- Intermediate reduction of 3:1 in a palm-sized robot's drive. The same piece serves two successive stages on each side, so 12,000 a year are needed.
- Turns on a fixed steel pin, 1.0 mm in diameter, between two frame faces 3.25 mm apart. The outboard face is the datum.
- Driven by a 9-tooth pinion that covers at least 0.25 to 1.55 mm from the datum.
- Drives a 27-tooth gear that lies within 1.65 to 3.0 mm.
- Both neighbours: module 0.3, 20 degrees, axes 5.35 mm away, shift +0.4 on pinions and -0.4 on gears.
- Fixed posts and a shaft shoulder, 1.9 mm wide, stand on the neighbouring axes.
- Up to 2,800 rpm. At stall its own pinion pushes with 4 N.
- Greased, under a cover.

Two stages share one shape, which saves a mould. A 27-tooth wheel 1.0 mm wide and a 9-tooth pinion are moulded as one piece, 2.75 mm long. The wheel's tip radius of 4.23 mm passes the neighbouring posts by 0.17 mm.

The pinion leaves only 0.49 mm between its tooth roots and the bore, so I choose nylon, which flows well into small sections and is tough. The +0.4 shift keeps nine teeth from being badly undercut.

The 1.08 mm bore gives 0.08 mm of play on the pin. Hubs 1.9 mm across stand 0.15 mm out at both ends and are all that touches the frame, with 0.2 mm of float in total.

The gate sits beside the hub in a well 0.4 mm deep. Even a 0.5 mm stub then stays below the hub's face, and no one has to trim it.

The model, in CadQuery:

```python
"""Compound gear. z = 0 is the wheel's outboard face, 0.25 mm from the brief's datum with the float shared equally; z points inboard."""

import math
import cadquery as cq

LEAD_IN = 0.3
MODULE, PRESSURE_ANGLE, SHIFT, BACKLASH = 0.3, 20, 0.4, 0.07
PINION_TEETH, PINION_TIP_R, PINION_ROOT_R = 9, 1.74, 1.03
GEAR_TEETH, GEAR_TIP_R, GEAR_ROOT_R = 27, 4.23, 3.53
BEARING_PLAY = 0.08
GEAR_W = 1.0
COMPOUND_L = 2.75
HUB_D, HUB_H = 1.9, 0.15  # thrust hubs, which place each gear between two faces of the frame
GATE_R, GATE_WELL_D, GATE_WELL_H = 1.6, 1.2, 0.4  # a well sinks the gate, so that a vestige of 0.5 stays below the thrust hub
PIN_D = 1.0


def turned(points):
    """An outline of (r, z) points, revolved about z."""
    return cq.Workplane("XZ").polyline(points).close().revolve(360, (0, 0, 0), (0, 1, 0))


def polar(r, angle):
    return (r * math.cos(angle), r * math.sin(angle))


def teeth_outline(teeth, shift, tip_r, root_r, first):
    """Involute teeth with round roots and radial feet, or parallel ones if shift is negative; one stands first degrees from +x."""
    pressure = math.radians(PRESSURE_ANGLE)
    base_r = MODULE * teeth / 2 * math.cos(pressure)
    thick = MODULE * (math.pi / 2 + 2 * shift * math.tan(pressure)) - BACKLASH / 2

    def flank(r, middle, side):
        roll = math.acos(min(base_r / r, 1))
        half = thick / (MODULE * teeth) + math.tan(pressure) - pressure - math.tan(roll) + roll
        return polar(r, middle + side * half * (max(base_r / r, 1) if shift < 0 else 1))

    step, foot_r = 2 * math.pi / teeth, root_r + 0.35 * MODULE
    flank_r = 0.6 * base_r + 0.4 * tip_r
    outline = cq.Workplane("XY").moveTo(*flank(foot_r, math.radians(first), -1))
    for k in range(teeth):
        middle = math.radians(first) + k * step
        outline = (
            outline.lineTo(*flank(base_r, middle, -1))
            .threePointArc(flank(flank_r, middle, -1), flank(tip_r, middle, -1))
            .threePointArc(polar(tip_r, middle), flank(tip_r, middle, 1))
            .threePointArc(flank(flank_r, middle, 1), flank(base_r, middle, 1))
            .lineTo(*flank(foot_r, middle, 1))
            .threePointArc(polar(root_r, middle + step / 2), flank(foot_r, middle + step, -1))
        )
    return outline.close()


def pinion_outline():
    return teeth_outline(PINION_TEETH, SHIFT, PINION_TIP_R, PINION_ROOT_R, -90)


def gear_outline():
    return teeth_outline(GEAR_TEETH, -SHIFT, GEAR_TIP_R, GEAR_ROOT_R, -90)


def bore(d, length, start=0.0, lead=LEAD_IN):
    """A bore along z, with its lead-in at start."""
    return turned([(0, start), (d / 2 + lead / 3, start), (d / 2, start + lead), (d / 2, start + length), (0, start + length)])


def thrust_hubs(length):
    """Thrust hubs on both ends of a gear so long."""
    return cq.Workplane("XY", origin=(0, 0, -HUB_H)).circle(HUB_D / 2).extrude(length + 2 * HUB_H)


def gate_well(r=GATE_R):
    """In a gear's outer face, beside the hub."""
    well = turned([(0, 0), (GATE_WELL_D / 2, 0), (GATE_WELL_D / 2 - 0.1, GATE_WELL_H), (0, GATE_WELL_H)])
    return well.translate((r, 0, 0))


result = (
    gear_outline().extrude(GEAR_W)
    .union(pinion_outline().extrude(COMPOUND_L))
    .union(thrust_hubs(COMPOUND_L))
    .cut(bore(PIN_D + BEARING_PLAY, COMPOUND_L + 2 * HUB_H, -HUB_H))
    .cut(gate_well())
)
```
